Each of a rectifier's two heat sinks needs a guard that stops the converter when the sink overheats, for instance with its air blocked.
- Normal sink temperature: up to about 90 °C. The guard must act before 125 °C and reset by itself.
- Sink face: upright on the circuit board, with a tapped M3 hole 20 mm above the board. Fins overhang from 29 mm up. Usable width is 6 mm either side of the hole.
- Board: 1.6 mm thick, with two 1.2 mm holes 5.08 mm apart, 3.1 mm out from the sink's face.
- It switches a low-power control signal. Each sink shares its circuit's own ground, so no insulation is needed between guard and sink.
- No loose wires.
- 40,000 a year.

A bimetal switch in a TO-220 package does this without any circuit of its own. The bought type opens at 115 °C: 25 K above the sink's normal temperature, so it won't trip in service, and 10 K below the limit.

Its 1.3 mm metal tab screws flat to the sink. As no insulation is called for, there is no pad to delay the heat. The tab is 10.2 mm wide, inside the 12 mm available, and ends 23 mm above the board, below the fins. A 3.6 mm hole at 20 mm height meets the sink's M3 thread with some play, so the leads aren't strained when the screw is tightened.

The two leads leave 5.08 mm apart and 3.1 mm from the tab's back, and drop straight into the board, ending 1.4 mm below it for soldering. That replaces a wired sensor and its plug.

The part in CadQuery (millimetres):

```python
"""Thermostat."""

import cadquery as cq

LEAD = 3
DEVICE_HOLE = 20
PAD_SQUEEZED = 0.4
THERMOSTAT_TAB = 1.3
LEAD_OUT = 2.7
THERMOSTAT_PINS = (-2.54, 2.54)  # TO-220

tab = cq.Workplane("XY", origin=(0, -THERMOSTAT_TAB, DEVICE_HOLE - 13)).box(
    10.2, THERMOSTAT_TAB, 16, centered=(True, False, False)
)
body = cq.Workplane("XY", origin=(0, -4.4, DEVICE_HOLE - 13)).box(
    10.2, 4.4, 9, centered=(True, False, False)
)
pins = (
    cq.Workplane("XY", origin=(0, -LEAD_OUT - PAD_SQUEEZED, -LEAD))
    .pushPoints([(x, 0) for x in THERMOSTAT_PINS])
    .rect(0.8, 0.5)
    .extrude(11)
)
hole = (
    cq.Workplane("XZ", origin=(0, 0, DEVICE_HOLE))
    .circle(1.8)
    .extrude(THERMOSTAT_TAB)
)

thermostat = tab.union(body).union(pins).cut(hole)

result = thermostat
```
